At the back of a servo motor the resolver sits in an open well, and this part closes it. It comes off whenever a resolver is changed.

Take the shield's flat rear face as datum. The well is 92 mm across. Four M4 threads lie on a 111 mm circle at 45°. The shaft's tail stands 2 mm out of the face, and the resolver's leads arch about 3.5 mm out, within 40 mm of the axis. We stock a 94 x 2 O-ring for the joint.

Keep within a 140 mm circle and 15 mm beyond the face. It sees oil mist and splash (IP65) and no load except a knock in handling. 3,000 a year.

A shallow dished disc does this, die cast in A380 to final size, so that only tumbling and paint follow.

The inside is 4.5 mm deep, which clears the shaft's tail by 2.5 mm and the leads by about 1 mm. The crown is 2.5 mm thick and the rim 4 mm, where the screws pull. A 2 mm lip, 91.6 mm across, drops into the 92 mm well and centres the cover, so the ring isn't dragged sideways.

The O-ring groove is cast in the rim. Its inner wall is about 95.4 mm across, so the ring is stretched 1.5% and stays put when the cover is turned over. The groove is 1.55 mm deep and squeezes the 2 mm cord by 22%. The screw holes lie outside the ring, so they need no seals. They widen outward by 3° to leave the die.

CAD program (OpenSCAD, mm):

```openscad
// Rear cover. Origin: middle of the sealing face.

$fn = 240;
eps = 0.01;

M4_CLEAR = 4.5;
WELL_D = 92;
COVER_CIRCLE = 111;
COVER_D = 121;
COVER_T = 4;
COVER_WALL = 2.5;
COVER_CROWN = 7;
COVER_LIP = 2;
COVER_GROOVE_D = 95.4;
COVER_GROOVE_W = 2.8;
COVER_GROOVE_DEPTH = 1.55;
HOLE_TAPER = 3;

lip_r = WELL_D / 2 - 0.2;
groove_r = COVER_GROOVE_D / 2;
inside = COVER_CROWN - COVER_WALL;

// The arc that rounds corner p between its neighbours a and b.
function fillet(a, p, b, radius, steps = 12) =
    let (u = (a - p) / norm(a - p),
         v = (b - p) / norm(b - p),
         half = acos(u * v) / 2,
         centre = p + (u + v) / norm(u + v) * radius / sin(half),
         from = p + u * radius / tan(half) - centre,
         start = atan2(from.y, from.x),
         sweep = sign(u.y * v.x - u.x * v.y) * (180 - 2 * half))
    [for (i = [0 : steps])
        centre + radius * [cos(start + sweep * i / steps), sin(start + sweep * i / steps)]];

// A half section in (radius, z), to be revolved about Z; rounded: [point's number, radius].
module half_section(points, rounded = []) {
    n = len(points);
    polygon([
        for (i = [0 : n - 1])
            let (r = [for (f = rounded) if (f[0] == i) f[1]])
            each len(r) == 0
                ? [points[i]]
                : fillet(points[(i + n - 1) % n], points[i], points[(i + 1) % n], r[0])
    ]);
}

module corners(circle_d) {
    for (a = [45 : 90 : 315])
        rotate([0, 0, a]) translate([circle_d / 2, 0, 0]) children();
}

module cover() {
    difference() {
        rotate_extrude()
            half_section([
                [0, inside],
                [lip_r - COVER_WALL - 0.6, inside],
                [lip_r - COVER_WALL, -COVER_LIP],
                [lip_r - 0.2, -COVER_LIP],
                [lip_r, 0],
                [groove_r - 0.1, 0],
                [groove_r + 0.1, COVER_GROOVE_DEPTH],
                [groove_r + COVER_GROOVE_W - 0.1, COVER_GROOVE_DEPTH],
                [groove_r + COVER_GROOVE_W + 0.1, 0],
                [COVER_D / 2, 0],
                [COVER_D / 2 - 0.2, COVER_T],
                [lip_r + 2, COVER_T],
                [lip_r - 1, COVER_CROWN],
                [0, COVER_CROWN]
            ], rounded = [[1, 1.5], [10, 0.8], [11, 1.5], [12, 2]]);

        corners(COVER_CIRCLE)
            translate([0, 0, -eps])
                cylinder(h = COVER_T + 2 * eps,
                         r1 = M4_CLEAR / 2 - eps * tan(HOLE_TAPER),
                         r2 = M4_CLEAR / 2 + (COVER_T + eps) * tan(HOLE_TAPER));
    }
}

cover();
```
